Design the knife for a hand bread slicer. It is pushed along +x with up to 60 N, through loaves standing between y = 30 and y = 160. The datum is the sliding frame's lower left corner, with y up.

The knife lies in the loaf face of an oak panel, which can be recessed to suit, and nothing may stand proud of that face. The panel's wood ends along (80,53) (118,78) (208,100) (496,217), and the knife must reach beyond it. A rail's top edge is at y = 26, with a relief 1.5 mm deep from x = 30 to x = 95, into which the knife's heel can sink when the oak shrinks. The panel's guide tongue starts at y = 234.

Facing the knife, a gauge board's edge runs (100,24) (480,189) (518,223). Keep a few millimetres from it. The slice leaves on the side away from the loaf.

Countersunk 3 mm wood screws with 6 mm heads go in at (53,40) (75,80) (130,105) (195,122) (260,146) (325,171) (390,196) (445,217) (492,223). The oak's grain runs along x, and it swells and shrinks along y. Owners sharpen the knife at home and wipe it dry. Yearly need: 1,000.

A keen edge that a household stone can restore points to high-carbon tool steel. I choose O1, 1.5 mm thick, laser cut and countersunk while soft, then hardened to about 58 HRC, ground, blackened and honed.

The edge starts at the rail's top and runs 418 mm at 23.5° to the travel, parallel to the gauge board and about 4 mm from it. A short upswept tip, which ends at x = 505, follows the gauge's upper corner and stays at least 3 mm from it. A 426 mm straight edge with the tip at x = 508 would close this gap to 1.3 mm, not the few millimetres asked. At this slant the edge slides 2.3 mm for each millimetre it enters. It stands 16 to 24 mm beyond the wood over most of its length, and more near the heel.

The bevel is 12° and lies on the slice's side, so the loaf side stays flat. Honing at 25° gives the thin edge some strength. Behind the screws the steel continues, up to y = 229 at the tip, because the slice tries to prise the blade off and a wide back gives the screws a longer arm against it.

Countersinks 1 mm deep leave a 0.5 mm land. The two outer screws at each end sit in slots along y, so the oak can move.

The model, in CadQuery:

```python
"""Blade. X and Y are the brief's; the loaf face is at Z = -18, and Z rises toward the slice's side."""

import math

import cadquery as cq

THICK = 18
RAIL_TOP = 26
BLADE_T = 1.5
EDGE_X, EDGE_ANGLE, EDGE_L, EDGE_BEVEL = 95, 23.5, 418, 12
HONE_BEVEL, HONE_T = 25, 0.15  # the edge is ground to this thickness, then honed
HEEL_X = 30
BLADE_TIP = (505, 216)
BLADE_BACK = [(BLADE_TIP[0], 229, 7), (410, 229, 50), (HEEL_X, 100, 25)]
BLADE_SCREWS = [(53, 40), (75, 80), (130, 105), (195, 122), (260, 146), (325, 171), (390, 196), (445, 217), (492, 223)]
BLADE_SCREW_D = 3
BLADE_HOLE = 4
SLIDE = 2.5  # slots under the outer screws' heads let the oak move across its grain
EDGE = cq.Plane(
    origin=(EDGE_X, RAIL_TOP, -THICK),
    xDir=(math.cos(math.radians(EDGE_ANGLE)), math.sin(math.radians(EDGE_ANGLE)), 0),
    normal=(0, 0, 1),
)
BLADE_ROUND, BLADE_SLOTS = BLADE_SCREWS[2:-2], BLADE_SCREWS[:2] + BLADE_SCREWS[-2:]
EDGE_LINE = [EDGE.origin, EDGE.toWorldCoords((EDGE_L, 0, 0)), cq.Vector(*BLADE_TIP, -THICK)]

HEAD = 2 * BLADE_SCREW_D
UNDERSIDE = cq.Workplane("XY", origin=(0, 0, -THICK))
# seen from below, with local x along Y and local y along X
FROM_BELOW = cq.Workplane(cq.Plane(origin=(0, 0, -THICK), xDir=(0, 1, 0), normal=(0, 0, -1)))

corners = [(p.x, p.y) for p in EDGE_LINE] + [c[:2] for c in BLADE_BACK] + [(HEEL_X, RAIL_TOP)]
blade = cq.Workplane("XY", origin=(0, 0, -THICK)).polyline(corners).close().extrude(BLADE_T)
for x, y, radius in BLADE_BACK:
    corner = cq.selectors.NearestToPointSelector((x, y, -THICK + BLADE_T / 2))
    blade = blade.edges("|Z").edges(corner).fillet(radius)

# grind and hone both stretches of the edge
for start, end in zip(EDGE_LINE, EDGE_LINE[1:]):
    for rise, angle in ((HONE_T, EDGE_BEVEL), (0, HONE_BEVEL)):
        waste = (
            cq.Workplane(cq.Plane(origin=start, xDir=end - start, normal=(0, 0, 1)))
            .transformed(offset=(0, 0, rise), rotate=(angle, 0, 0))
            .box(3 * EDGE_L, 40, 10, centered=(True, True, False))
        )
        blade = blade.cut(waste)

# countersunk holes, and slots along Y for the outer screws
blade = (
    blade.copyWorkplane(FROM_BELOW)
    .pushPoints([(y, x) for x, y in BLADE_ROUND])
    .cskHole(BLADE_HOLE, HEAD, 90)
)
blade = (
    blade.copyWorkplane(UNDERSIDE)
    .pushPoints(BLADE_SLOTS)
    .slot2D(SLIDE + HEAD, HEAD, 90)
    .cutBlind((HEAD - BLADE_HOLE) / 2, taper=45)
)
blade = (
    blade.copyWorkplane(UNDERSIDE)
    .pushPoints(BLADE_SLOTS)
    .slot2D(SLIDE + BLADE_HOLE, BLADE_HOLE, 90)
    .cutBlind(HEAD)
)

result = blade
```
